Under a robot's arm hangs a small guide rail that steers tennis balls, and it swings on the pin you are to design. All heights are measured down from the top of the arm's ear. The ear is printed plastic, 7 mm thick, with a reamed 7 mm hole. The rail lies from 7.5 to 37.5 mm and has a 5.3 mm bore. A light coil spring sits round the pin inside the rail's lower end; its last turn reaches 38.35 mm. Rail and spring must not drop off, but must come off for repair. If a ball jams, the robot can push on the rail with 53 N at 31.5 mm. Nothing may reach lower than 45 mm. Grit and fluff are about. Yearly need: 200.

A jammed ball bends the pin where it leaves the ear: 53 N × 24.5 mm = 1.3 N m. On a 5 mm section that is 106 MPa, well within stainless 303.

The pin is stepped. Its upper 7 mm is 7.04 mm thick and knurled, to press firmly into the plastic ear, where the larger diameter also spreads the load. A 9.5 mm head rests on top. Below, the 5 mm shank leaves the rail 0.3 mm of play in its bore, so that grit doesn't jam it.

A groove 4 mm across and 0.8 mm wide, starting at 38.4 mm, takes a standard E-clip. The clip sits just under the spring and comes off with a screwdriver. The pin ends at 40.5 mm, clear of the limit.

The model, in OpenSCAD:

```openscad
// Rail pin. z = 0 is the top of the arm's ear, and z runs down from it, so the head lies below zero; SHELF_Z (the ear) and CLIP_Z (the groove's upper edge) are heights above the floor.

$fn = 96;

SHELF_Z = [57.5, 64.5];
PIN_D = 5;
PIN_HEAD = [9.5, 1.2];
RAIL_PIN_L = 40.5;
RAIL_PIN_SEAT = 7;
CLIP = [4, 9, 0.7];  // DIN 6799 size 4
CLIP_Z = 26.1;
CLIP_GROOVE = 0.8;
CHAMFER = 0.4;

RAIL_PIN_SHOULDER = SHELF_Z[1] - SHELF_Z[0];
SEAT_R = (RAIL_PIN_SEAT + 0.04) / 2;

RAIL_PIN_PROFILE = [
    [0, -PIN_HEAD[1]],
    [PIN_HEAD[0] / 2, -PIN_HEAD[1]],
    [PIN_HEAD[0] / 2, 0],
    [SEAT_R, 0],
    [SEAT_R, RAIL_PIN_SHOULDER - CHAMFER],
    [SEAT_R - CHAMFER, RAIL_PIN_SHOULDER],
    [PIN_D / 2, RAIL_PIN_SHOULDER],
    [PIN_D / 2, RAIL_PIN_L - CHAMFER],
    [PIN_D / 2 - CHAMFER, RAIL_PIN_L],
    [0, RAIL_PIN_L]
];

rotate_extrude()
    difference() {
        polygon(RAIL_PIN_PROFILE);
        translate([CLIP[0] / 2, SHELF_Z[1] - CLIP_Z])
            square([PIN_D - CLIP[0] / 2, CLIP_GROOVE]);
    }
```
